In a small camera quadcopter, this lower plate clamps four arm roots against an upper plate and runs forward to carry the camera; 2,000 are needed a year, from a shop that stocks no carbon laminate. From the aircraft's centre (x left, y aft, mm), M3 arm screws pass at (±22.61, ±27.26) and (±7.45, ±10.55), M3 post screws at (±14.75, −71), and 5.7 mm screw heads must draw out through it at (±15.25, ±15.25); two upright plates, 2.5 thick and centred on x = ±10.75, have tabs 2 mm deep at y −80.5 to −76 and −64 to −57, and 2.3 mm bumper pegs enter from below at (±5, −79.5). Each arm lifts with 17 N at its motor, pivoting on the upper plate's edge 72.5 mm from the motor, with its inner screw 100 mm from it.

The arm acts as a lever, so its root presses this plate down near the inner screw with 17 × 72.5 / 27.5 = 45 N. A flat plate on screws takes that, and 2,000 a year suits routing from sheet. With no carbon in stock it is 2 mm phenolic laminate, which also makes the camera plates' tabs end flush underneath.

Four ears follow the arms out to 72.5 mm from the motors, so both clamping plates end at the same line. Arm and post screws get 3.2 mm holes. The four 6.2 mm holes let the other screws' heads through without clamping them.

The tab slots are 0.2 mm wider and longer than the tabs. Rounded reliefs at their ends clear the tabs' corners, because a router leaves no sharp inside corner. The peg holes are 2.5 mm. Windows along the middle take out weight between the screws. Behind the rear ears the plate ends, as nothing there needs it.

CAD program (build123d, mm):

```python
"""Nose plate."""

import math
from build123d import *

SIDES = (1, -1)
M3_CLEAR = 3.2
MOTOR_X, MOTOR_Y, ARM_ANGLE = 86.5, 72, 35
ROTORS = [("front left", 1, -1, 1, 56), ("front right", -1, -1, -1, 105), ("rear right", -1, 1, 1, 66), ("rear left", 1, 1, -1, 18)]
PLATE_T = 2
CHEEK_T = 2.5
FRONT_POST = (14.75, -71)
STACK_PITCH = 30.5  # standard 30.5 x 30.5 M3 stack pattern
ARM_SCREWS = [(78, 0), (100, 5)]  # along the arm from the motor, and across it
HEAD_CLEAR = 6.2  # round the head of an M3 button screw
CAMERA_W = 19  # standard micro camera
LOW_TABS = [(-80.5, -76), (-64, -57)]
TAB_PLAY, RELIEF_D = 0.2, 1.8
PEG_D = 2.5


def on_arm(along, across, side=1, end=1):
    """Plan position of a point given from the motor toward the body, and across the arm toward the aircraft's cross axis."""
    cos, sin = math.cos(math.radians(ARM_ANGLE)), math.sin(math.radians(ARM_ANGLE))
    return side * (MOTOR_X - along * cos + across * sin), end * (MOTOR_Y - along * sin - across * cos)


def pair(x, y):
    return [(side * x, y) for side in SIDES]


def square(pitch, y=0):
    return [(side * pitch / 2, y + end * pitch / 2) for end in SIDES for side in SIDES]


def flipped(corners):
    return [(-x, y, r) for x, y, r in reversed(corners)]


def both_sides(half):
    return half + flipped(half)


def rounded(corners):
    """A face from corners (x, y, radius)."""
    if sum(a[0] * b[1] - b[0] * a[1] for a, b in zip(corners, corners[1:] + corners[:1])) < 0:
        corners = corners[::-1]
    with BuildSketch() as shape:
        Polygon(*[c[:2] for c in corners], align=None)
        for x, y, radius in corners:
            if radius:
                fillet(shape.vertices().sort_by_distance((x, y, 0))[0], radius)
    return shape.sketch


STACK_HOLES = square(STACK_PITCH)
ARM_HOLES = [on_arm(*hole, side, end) for _, side, end, _, _ in ROTORS for hole in ARM_SCREWS]
CHEEK_X = (CAMERA_W + CHEEK_T) / 2
REAR_EAR = [(*on_arm(84, 8.5), 6), (*on_arm(72.5, 6.5), 4.5), (*on_arm(72.5, -6.5), 4.5)]
FRONT_EAR = [(x, -y, r) for x, y, r in reversed(REAR_EAR)]
WAIST = [(20, -11, 8), (20, 11, 8)]
NOSE_EDGE = [(15.5, -83.5, 2.5), (15.5, -78, 3), (19, -74, 3), (19, -68, 4), (17, -62, 8), (17, -39, 4), *FRONT_EAR, *WAIST, *REAR_EAR, (11, 28, 6)]
CENTRE_WINDOW = both_sides([(3, -6, 1.5), (6, 0, 1.5), (3, 6, 1.5)])
NOSE_WINDOWS = [CENTRE_WINDOW, both_sides([(4, -70, 2), (5.5, -55, 2)]), both_sides([(7, -48, 2), (4, -33, 2)])]
BUMPER_PEG = (5, -79.5)


def tab_slot(first, last):
    """The slot for a camera plate's tab, with reliefs for its square corners."""
    with BuildSketch() as slot:
        with Locations((CHEEK_X, (first + last) / 2)):
            Rectangle(CHEEK_T + TAB_PLAY, last - first + TAB_PLAY)
            with GridLocations(1, last - first + TAB_PLAY - RELIEF_D, 1, 2):
                SlotCenterToCenter(CHEEK_T + TAB_PLAY - 0.6, RELIEF_D)
        mirror(about=Plane.YZ)
    return slot.sketch


with BuildPart() as plate:
    with BuildSketch():
        add(rounded(both_sides(NOSE_EDGE)))
        for window in NOSE_WINDOWS:
            add(rounded(window), mode=Mode.SUBTRACT)
        for tab in LOW_TABS:
            add(tab_slot(*tab), mode=Mode.SUBTRACT)
    extrude(amount=PLATE_T)
    with Locations(*pair(*FRONT_POST), *ARM_HOLES):
        Hole(M3_CLEAR / 2)
    with Locations(*STACK_HOLES):  # the stack screws draw out through these, and bear on the upper plate alone
        Hole(HEAD_CLEAR / 2)
    with Locations(*pair(*BUMPER_PEG)):
        Hole(PEG_D / 2)

result = plate.part
```
